This is the start button on top of a floor robot, pressed by a finger with about 2 N and sometimes much harder. Two lamps beneath must shine through it.

Heights are from the floor. A circuit board has its top face at 67.2 mm. The switch in its middle has its plunger tip at 71.5 mm and needs up to 0.4 mm of stroke. The lid's underside is at 74 mm and the robot's top surface at 80 mm. The opening through the lid is 33.5 mm square with 11.25 mm corner radii. The lid ends at 77 mm; a glass disc on it, up to the top surface, has a 35.2 mm square opening. Two 5 mm bosses come down to the board 23 mm either side of the centre.

The button must not fall out when the robot is turned over, nor crush the switch. We need 150,000 a year.

A finger must find it, light must pass and the switch must survive. Polycarbonate does the first two jobs, as a moulded cap with 1.8 mm side walls and a top 1.6 mm thick under the dish.

The cap is 33 mm square, which leaves 0.25 mm all round in the lid and 1.1 mm in the glass. It stands 0.8 mm above the surface, with a 1 mm rounded edge and a shallow dish for the fingertip.

A 37 mm flange under the lid traps it. It lies 0.3 mm below the lid, but the 0.5 mm round between cap and flange meets the lid's edge first, which leaves 0.23 mm of play so that it never sticks. The flange also hides the gate.

A 3.4 mm stem rests on the plunger at 71.5 mm. Two feet at the sides end 0.6 mm above the board: under a press in the middle the 0.4 mm stroke is free. Under a harder push the parts give by another 0.2 mm before the feet share the load, so a test must show that the switch survives. The feet stand 16.5 mm from the centre, inside the two bosses.

A press toward one foot tilts the cap until its far edge meets the lid, and that foot lands after only about 0.2 mm of stroke. From there it takes part of the force: of 2 N pressed 6 mm off the middle, the switch gets 2 x (1 - 6 / 16.5) = 1.3 N. So the switch must be a 1 N type; the common 1.6 N one would not trip. Nearer the foot even the 1 N type takes a harder press: more than 2 N beyond 8.25 mm off the middle, and 1 / (1 - 12 / 16.5) = 3.7 N at 12 mm.

The model, in CadQuery:

```python
"""Button."""

import cadquery as cq

SIDES = (-1, 1)  # left, right
DRAFT = 0.7
HEIGHT = 80
BUTTON_W = 33
BUTTON_R = 11
CEILING = 74
SMALL_PCB = 1.2
BUTTON_BOARD_Z = 66
FLANGE_Z = (CEILING - 1.7, CEILING - 0.3)


def pad(w, r, z0, z1, slope=DRAFT):
    """A rounded square from z0 to z1, narrowing on the way by its draft."""
    outline = cq.Sketch().rect(w, w).vertices().fillet(r)
    return cq.Workplane("XY", origin=(0, 0, z0)).placeSketch(outline).extrude(z1 - z0, taper=slope)


def level(x, y0, y1, z):
    """Selects the edges that lie in this level, within these bounds."""
    return cq.selectors.BoxSelector((-x, y0, z - 0.1), (x, y1, z + 0.1), boundingbox=True)


body = pad(BUTTON_W, BUTTON_R, FLANGE_Z[1], HEIGHT + 0.8).faces(">Z").edges().fillet(1)
dish = (
    cq.Workplane("XZ")
    .polyline([(0, HEIGHT + 0.3), (9, HEIGHT + 0.3), (12.5, HEIGHT + 0.9), (0, HEIGHT + 0.9)])
    .close()
    .revolve(360, (0, 0), (0, 1))
)
body = body.cut(dish)

# It rests on the switch by its stem, with play over the flange; two feet take a hard push
flange = pad(BUTTON_W + 4, BUTTON_R + 2, *FLANGE_Z, slope=0)
cavity = pad(BUTTON_W - 3.6, BUTTON_R - 1.8, FLANGE_Z[0], HEIGHT - 1.3)
feet = (
    cq.Workplane("XY", origin=(0, 0, FLANGE_Z[0]))
    .pushPoints([(0, s * BUTTON_W / 2) for s in SIDES])
    .rect(6, 1.8)
    .extrude(BUTTON_BOARD_Z + SMALL_PCB + 0.6 - FLANGE_Z[0], taper=DRAFT)
)
stem = (
    cq.Workplane("XY", origin=(0, 0, HEIGHT - 1.3))
    .circle(3.4 / 2)
    .extrude(BUTTON_BOARD_Z + SMALL_PCB + 4.3 - (HEIGHT - 1.3), taper=DRAFT)
)
body = body.union(flange).cut(cavity).union(feet).union(stem)

# The inside corners: around the button, under the top and at the feet
result = body.edges(
    level(17, -17, 17, FLANGE_Z[1])
    + level(16, -16, 16, HEIGHT - 1.3)
    + level(4, 15, 18, FLANGE_Z[0])
    + level(4, -18, -15, FLANGE_Z[0])
).fillet(0.5)
```
